This is the visible skin of a robot's forearm, slipped over a 25 mm steel tube that carries the tray, so the skin bears only its own weight and the touch of guests. Along the tube from the elbow's corner point, the tube is still bending up to 37 mm and straight beyond; the elbow's skin, 61 mm across, ends at 24 mm with a spigot 55.2 mm across and 8 mm long, and the hand begins at 183 mm with a wrist 38 mm across. It goes on from the wrist end after the elbow is in place, must look like one smooth limb once painted, and 120 are needed a year.

With 120 a year and no load to speak of, a mould isn't worth its price. The sleeve is sintered in nylon powder, then filled, sanded and sprayed.

It tapers from 62 mm at the elbow to 38 mm at the wrist, so it meets the hand flush and stands only 0.5 mm over the elbow. The wall is about 2.5 mm. It is hollow between its ends, which saves powder and leaves room for the end of the tube's bend. Both ends are open, so loose powder falls out.

At the elbow a socket of 55.6 mm takes the spigot with 0.2 mm all round for adhesive, and it is 0.5 mm deeper than the spigot so that the outer faces close. At the wrist a collar 12 mm long with a 25.4 mm bore centres the sleeve on the tube. The bond at the elbow holds it, so no screw shows.

The model, in CadQuery:

```python
"""Forearm."""

import math
import cadquery as cq

UPPER_SWING = 11.5
FORE_DROP = 6
ELBOW_BEND = 90 - UPPER_SWING - FORE_DROP
ELBOW_PATH_R = 33
ELBOW_SPIGOT = (27.6, 8)
ARM_WALL = 2.5
ELBOW_REACH = ELBOW_PATH_R * math.tan(math.radians(ELBOW_BEND / 2))
FORE_LONG = 183
FORE_R = (31, 19)
TUBE_D = 25

SLEEVE_R, SOCKET_R, SOCKET_END = TUBE_D / 2 + 0.2, ELBOW_SPIGOT[0] + 0.2, ELBOW_REACH + ELBOW_SPIGOT[1] + 0.5

(root, wrist), end = FORE_R, FORE_LONG
forearm = (
    cq.Workplane("XZ")
    .polyline([
        (SOCKET_R + 0.6, ELBOW_REACH),
        (root, ELBOW_REACH),
        (root - 0.2, SOCKET_END),
        (wrist, end),
        (SLEEVE_R, end),
        (SLEEVE_R, end - 12),
        (SLEEVE_R + 1, end - 13),
        (wrist + 1 - ARM_WALL, end - 13),
        (root - 0.6 - ARM_WALL, SOCKET_END + 5),
        (SOCKET_R, SOCKET_END),
        (SOCKET_R, ELBOW_REACH + 0.6),
    ])
    .close()
    .revolve(360, (0, 0, 0), (0, 1, 0))
    .faces("<Z").edges(cq.selectors.RadiusNthSelector(-1)).fillet(0.8)
    .faces(">Z").edges(cq.selectors.RadiusNthSelector(-1)).fillet(0.6)
)

result = forearm
```
